- Job: a cross wall in the side box of a small indoor robot. It keeps a 2.5 kg battery away from the motor and its electronics.
- Datum: x from the robot's centre plane, z from the floor.
- Inner wall: face at x 56, 6 mm thick. It has slots 16.2 x 6.2 mm at z 64 and 106 and a screw place at z 85.
- Outer wall: face at x 197, with the same slots and screw place.
- Floor: top at z 49, 6 mm thick, with a slot 46.2 x 6.2 mm centred on x 129.5.
- Lid: underside at z 120.
- Room: 10 mm between the battery's end and the nearest electronics.
- Battery: its end covers x 100 to 194 and z 49 to 114, 1 mm from the wall.
- Load: 25 N from the battery if the robot is carried nose down.
- Air must pass from one side to the other.
- 40 a year.

The wall fills an opening of 141 x 71 mm and needs only to stop a battery. 6 mm plywood does that, leaves 4 mm of the 10 mm gap free, and fits the 6.2 mm slots with 0.2 mm play. It is laser cut.

Two 16 mm tabs on each side and a 46 mm foot locate it in both walls and the floor, so the battery's 25 N goes into the tabs and not into the screws. One screw on each side, at z 85, keeps the walls from spreading. Its 1.4 mm pilot is drilled 11 mm deep into the edge after cutting, as the laser cannot reach it.

Air passes through one upright slot, 50 x 24 mm, centred on x 84 at z 85, in the free room beside the battery. It is far too small for the battery to enter. It leaves 10 mm of wood above and 11 mm below, and ends 5 mm short of the pilot.

A slot in the middle of the wall would hardly let air through: the battery's end covers the wall from x 100 on, 1 mm away, and of a 70 mm slot centred on x 129.5 only 5.5 mm would stay open. The upright slot ends at x 96, 4 mm short of the battery.

CAD program (build123d, mm):

```python
"""Box partition. Keeps the battery off the motor. Drawn flat: y here is the height z from the floor"""

from collections import namedtuple
from build123d import *

CUT = Mode.SUBTRACT
X = Vector(1, 0, 0)
T = 6  # set to the measured thickness of each batch
EDGE_PILOT = 1.4
EDGE_DEPTH = 11
Seam = namedtuple("Seam", "tabs length screws")  # places along the line where two plates meet
SPINE_X = 50
SPINE_OUT = SPINE_X + T
BOX_X = 197
BOX_MID = (SPINE_OUT + BOX_X + T) / 2
BOX_FLOOR_Z, BOX_TOP = 43, 120
BOX_FOOT = 46
BOX_WALL_SEAM = Seam((64, 106), 16, (85,))


def panel(x0, x1, y0, y1, radius=0, mode=Mode.ADD):
    with Locations(((x0 + x1) / 2, (y0 + y1) / 2)):
        if radius:
            RectangleRounded(abs(x1 - x0), abs(y1 - y0), radius, mode=mode)
        else:
            Rectangle(abs(x1 - x0), abs(y1 - y0), mode=mode)


def vents(points, length, width, angle=0):
    with Locations(*points):
        SlotOverall(length, width, rotation=angle, mode=CUT)


def on_line(places, x, y):
    return [(x, p) if y is None else (p, y) for p in places]


def tabs(seam, x=None, y=None, play=0, mode=Mode.ADD):
    """Tabs on the line x or y, the middle of the plate that they enter."""
    size = (T + play, seam.length + play)
    if seam.tabs:
        with Locations(*on_line(seam.tabs, x, y)):
            Rectangle(*(size if y is None else size[::-1]), mode=mode)


def peg(d, start, way, length, mode=Mode.ADD):
    with Locations(Plane(start, z_dir=way)):
        Cylinder(d / 2, length, align=(Align.CENTER, Align.CENTER, Align.MIN), mode=mode)


def pilots(seam, way, x=None, y=None):
    """Pilot holes for the seam's screws, drilled along way into the edge x or y."""
    for p in on_line(seam.screws, x, y):
        peg(EDGE_PILOT, (*p, T / 2), way, EDGE_DEPTH, CUT)


def box_wall_blank():
    panel(SPINE_OUT, BOX_X, BOX_FLOOR_Z + T, BOX_TOP)
    tabs(Seam((BOX_MID,), BOX_FOOT, ()), y=BOX_FLOOR_Z + T / 2)
    for x in (SPINE_OUT - T / 2, BOX_X + T / 2):
        tabs(BOX_WALL_SEAM, x=x)


def box_wall_pilots():
    pilots(BOX_WALL_SEAM, X, x=SPINE_OUT)
    pilots(BOX_WALL_SEAM, -X, x=BOX_X)


with BuildPart() as wall:
    with BuildSketch():
        box_wall_blank()
        vents([(84, 85)], 50, 24, 90)  # beside the battery, whose end covers the wall from x 100 on
    extrude(amount=T)
    box_wall_pilots()

result = wall.part
```
